The head of a toy dog is turned by hand on a short neck. The collar is the visible ring round that neck and the bearing in which it turns. It should look metallic blue. Heights are above the torso's flat deck, on the neck's axis.

- Neck spigot: 24.3 mm across. A rubber ring, 22 x 1.5 mm, lies in its groove at height 4, on a root of 22 mm, and must rub firmly enough to hold a pose.
- Head's drum: 52 mm across; its underside rises from 9.4 mm at the spigot to 10.6 at the rim.
- Deck: about 60 mm across and 2 mm thick, with a 25.7 mm hole for the neck and four 5.9 mm holes at 7.5 mm fore and aft, 17 mm to each side.
- Two keeper plates under the deck retain the neck. Their 2.3 mm tapping screws come up through the four holes, 5.3 mm past the deck's underside.
- A child may lift the 0.7 kg dog by its head.
- 100,000 a year.

The rubbing fit decides the bore. At the ring's height I make it 24.6 mm, which leaves 1.3 mm for a 1.5 mm ring, a squeeze of 13 %. The spigot keeps 0.15 mm of play a side. The mouth is flared so that the ring slides in.

The part is moulded in ABS and sprayed blue with the bore masked, since paint there would change the friction and wear off. Outside it is 59 mm across and 10.5 mm high, rounded at the top. A recess 1.4 mm deep takes the drum's sloping underside. The deck sets the skirt's width. It is only about 60 mm across: a foot 62.4 mm across inside would hang outside the edge with a slot of about 1 mm, and the collar would stand on the bore's tube alone. So the foot is 59 mm across outside and 55.4 mm inside, and stands on the deck just within its edge. Above it the skirt narrows, to 58.4 mm outside at height 4.5 and 57 at 8.5, so that the mould's core can draw.

Four 5 mm bosses reach into the deck's holes and end 0.3 mm short of its underside. The keepers' screws pull against them and clamp the deck between keepers and collar; no other screw is needed. Flush bosses would take the screws' pull themselves, and a deck moulded slightly thin would stay loose. The screws still enter the bosses by 5 mm. Walls are about 1.8 mm, those round the bore 1.5 to 1.7 mm, and the hidden inner corner is rounded to 2.7 mm.

The part in CadQuery (millimetres):

```python
"""Collar. Z runs up the neck's axis from 0 at the collar's top; the deck lies at -10.5."""

import math
import cadquery as cq

WALL = 1.8
TORSO_WALL = 2.0
CORE_DRAFT = 0.7
PIN_DRAFT = 0.55
PLAY = 0.1
LEAD = 0.3
COVE = WALL / 2
SMALL_SCREW = (2.3, 1.8, 2.6, 4.9, 5.0)
COLLAR = ((29.5, -10.5), (29.2, -6), (28.5, -2), (27.3, 0))  # the foot stands within the deck's edge, about 30 from the axis
DECK = -10.5
NECK_D = 24.3
KEEPER_SCREWS = ((7.5, 17), (-7.5, 17))
CLAMP_GAP = 0.3  # the bosses end so far short of the deck's underside, so that the screws clamp the deck
NECK_RING_Z = -6.5
NECK_DRUM = 26


def tan(degrees):
    return math.tan(math.radians(degrees))


def peg(z0, z1, d, draft):
    """A round post, d across at z0, that widens by the draft toward z1."""
    high = z1 - z0
    return cq.Solid.makeCone(d / 2, d / 2 + high * tan(draft), high, cq.Vector(0, 0, z0), cq.Vector(0, 0, 1))


def cove(wall, ceiling, r):
    """Where an arc of radius r touches the ceiling (its x) and the wall (the share of its length)."""
    low, high = 0.0, 1.0
    for _ in range(50):
        share = (low + high) / 2
        if wall.positionAt(share).y + r * wall.tangentAt(share).x < ceiling - r:
            low = share
        else:
            high = share
    return wall.positionAt(share).x - r * wall.tangentAt(share).y, share


def rim(radius):
    """Picks the round edges of this radius."""
    return lambda e: e.geomType() == "CIRCLE" and abs(e.radius() - radius) < 1e-3


COLLAR_BOSSES = tuple((x, s * y) for x, y in KEEPER_SCREWS for s in (1, -1))

bore, top = NECK_D / 2 + 0.15, -1.4
inner = [(COLLAR[0][0] - WALL, DECK), (COLLAR[1][0] - WALL, COLLAR[1][1] - 0.4), (COLLAR[2][0] - 1.6, top - WALL)]
wall = cq.Edge.makeSpline([cq.Vector(x, y, 0) for x, y in inner])
cove_x, share = cove(wall, top - WALL, 3 * COVE)
inside = [(p.x, p.y) for p in (wall.positionAt(share * k / 4) for k in (4, 3, 2, 1, 0))]

collar = (
    cq.Workplane("XZ")
    .moveTo(*COLLAR[0])
    .spline(COLLAR[1:], includeCurrent=True)
    .lineTo(NECK_DRUM + 0.6, 0)
    .lineTo(NECK_DRUM + 0.4, top)
    .lineTo(bore + 0.8, top)
    .lineTo(bore + 0.04, top - 1.6)
    .lineTo(bore, NECK_RING_Z)
    .lineTo(bore + 0.05, DECK)
    .lineTo(bore + 1.5, DECK)
    .lineTo(bore + 1.7, top - WALL)
    .lineTo(cove_x, top - WALL)
    .tangentArcPoint(inside[0], relative=False)
    .spline(inside[1:], includeCurrent=True)
    .close()
    .revolve(360, (0, 0, 0), (0, 1, 0))
)
collar = collar.edges().filter(rim(bore + 1.7)).fillet(COVE)
collar = collar.edges().filter(rim(NECK_DRUM + 0.4)).fillet(LEAD)

boss = peg(DECK - TORSO_WALL + CLAMP_GAP, top - 1, SMALL_SCREW[4], CORE_DRAFT)
pilot = peg(DECK - 3, top - WALL, SMALL_SCREW[1] + PLAY, -PIN_DRAFT)
spots = cq.Workplane("XY").pushPoints(COLLAR_BOSSES)

collar = collar.union(spots.eachpoint(lambda loc: boss.moved(loc), True))
collar = collar.cut(spots.eachpoint(lambda loc: pilot.moved(loc), True))

result = collar
```
